A drone's wing panel is pushed onto its body by hand, and its carbon spar has to find a close sleeve. Please design the end piece that leads it in.

The spar is a box tube, 50 x 25 mm outside, with a 1.5 mm wall and 3 mm outer corners, cut square. The sleeve has 0.1 mm of play a side and takes the spar 150 mm deep. Once home, a 4 mm bolt crosses the way with its axis 20 mm ahead of the spar's end.

At 3 g the wing's bending presses the spar's inner end against the sleeve with about 750 N, up or down, which could crush the thin walls. Panels are fitted and removed on every survey day, outdoors. Two per aircraft, 80 a year.

The piece has two jobs: a taper outside the tube and a support inside it. Printed in PA12 powder, both come in one piece, and the nylon slides on the carbon sleeve without scoring it.

The taper is 12 mm long and its tip lies 3 mm a side inside the spar's outline, so the panel may start up to 3 mm off and still enter. Its tip stays 6 mm clear of the bolt.

The plug reaches 15 mm into the spar and is 46.7 x 21.7 mm, which leaves 0.15 mm a side for glue. Two rooms run right through it, which saves mass and lets the powder out. Between them stands a 2 mm web at mid-width, where the spar's wide walls would give way first. With the two side walls of 3.35 mm, 8.7 mm of nylon over 15 mm of length takes the 750 N: about 6 MPa. It stays unpainted, as paint would use up part of the play.

The foot of the taper is 49.7 x 24.7 mm, which is 0.15 mm a side less than the spar. A powder print may come out 0.3 mm over, and a foot of the spar's full 50 x 25 mm would then jam, 0.1 mm too big for the sleeve's 50.2 x 25.2 mm. This one comes to 50 x 25 mm at most. The spar's square-cut edge can stand out behind it, by up to 0.3 mm on one side if the plug is glued off centre. So that it doesn't catch on the sleeve's mouth, the spar's outer edge is broken by 0.5 mm all round before bonding.

The model, in CadQuery:

```python
"""Spar nose. Leads the spar into its sleeve, and keeps its end from crushing."""

import cadquery as cq

BOND = 0.15  # glue line and slip fit of printed pieces, a side
SPAR = (50, 25)
SPAR_WALL = 1.5
SPAR_R = 3
SPAR_NOSE, SPAR_NOSE_TAPER = (12, 15), 3  # outside and inside the spar


def spar_section(grow):
    return (
        cq.Sketch()
        .rect(SPAR[0] + 2 * grow, SPAR[1] + 2 * grow)
        .vertices()
        .fillet(max(SPAR_R + grow, 1))
    )


outside, inside = SPAR_NOSE
nose = (
    cq.Workplane("XY", origin=(0, 0, -outside))
    .placeSketch(
        spar_section(-SPAR_NOSE_TAPER),
        spar_section(-BOND).moved(cq.Location((0, 0, outside))),
    )
    .loft()  # a print 0.3 over size still enters the sleeve
)
plug = cq.Workplane("XY").placeSketch(spar_section(-SPAR_WALL - BOND)).extrude(inside)
rooms = (
    cq.Workplane("XY", origin=(0, 0, -outside))
    .rarray(SPAR[0] / 2 - 4, 1, 2, 1)
    .rect(SPAR[0] / 2 - 6, SPAR[1] - 9)
    .extrude(outside + inside)
    .edges("|Z")
    .fillet(2)
)

result = nose.union(plug).cut(rooms)
```
